- Closes the gap to the floor behind the brush roller of a robot cleaner, so that air and dirt enter from the front.
- Datum: floor level, x to the rear from the robot's centre.
- It sits on the rear edge of the brush guard's mouth, at x = -45. The guard is 2.15 mm thick there, from z = 7.3 to 9.45, and the mouth is 136 mm wide.
- On the guard's top runs a bead, 132 mm long and 0.6 mm high, from x = -43.8 to -42.6.
- The chassis underside is at z = 14 and begins at x = -43, where the roller's opening ends; as little air as possible should pass between it and the guard.
- The roller's bristles sweep a radius of 21.5 mm about x = -65, z = 20.
- It drags over hard floors, joints and rugs for hours, and must come off when worn.
- Yearly need: 60,000.

The job is the same along the whole mouth, so the lip is one profile, extruded in soft TPE and cut to 132 mm. That needs only a die, and a worn lip is cheap to replace.

A channel 4 mm deep grips the guard's edge. It is 1.85 mm high on a 2.15 mm plate, so it clamps by itself, and a groove in it locks over the guard's bead. No glue or screw is needed.

From the channel a blade runs down to the floor and about 11° to the rear. Its tip is 1 mm wide, and it thickens to 1.3 mm at the root, where it bends. The tip trails the root, so floors, joints and rug edges fold it away. When the robot backs up, the blade flips forward: upright it is only 0.1 mm taller, which it gives by bowing.

A blade that leans forward can meet the floor less than 6 mm behind the bristles, but it won't stand the drag. It leans about 37° into the travel, so the floor pulls it upright instead of folding it back. It digs in once friction passes tan 37° = 0.75, which soft TPE can reach on a smooth floor, and it catches on joints and under rug edges. So the tip stands at x = -45 to -44, 12 mm behind the bristles. That has its price: dirt that they miss gathers out of their reach.

A second fin rises to z = 13.7 and leaves 0.3 mm under the chassis, which nearly closes the way over the guard. Both stay clear of the bristles.

The model, in CadQuery:

```python
"""Floor lip."""

import cadquery as cq

UNDER_Z = 14
GUARD_Z = (7.3, 9.45)
GUARD_MOUTH_X = (-84.5, -45)
LIP_HALF = 66


def lip_section():
    """A channel that grips the rear edge of the guard's mouth and its bead, with a blade whose tip trails on the floor."""
    x, (z0, z1), nip = GUARD_MOUTH_X[1], GUARD_Z, 0.15
    channel = [(x + 4, z0 + nip), (x, z0 + nip), (x, z1 - nip), (x + 1.2, z1 - nip), (x + 1.2, z1 + 0.6), (x + 2.4, z1 + 0.6), (x + 2.4, z1 - nip), (x + 4, z1 - nip)]
    return [(x, 0), (x + 1, 0), (x, z0 - 1.3), (x + 4, z0 - 1.3), *channel, (x + 4, z1 + 1.2), (x + 2.4, UNDER_Z - 0.3), (x + 1.4, UNDER_Z - 0.3), (x - 1.6, z0)]


result = (
    cq.Workplane("XZ")
    .workplane(offset=-LIP_HALF)
    .polyline(lip_section())
    .close()
    .extrude(2 * LIP_HALF)
)
```
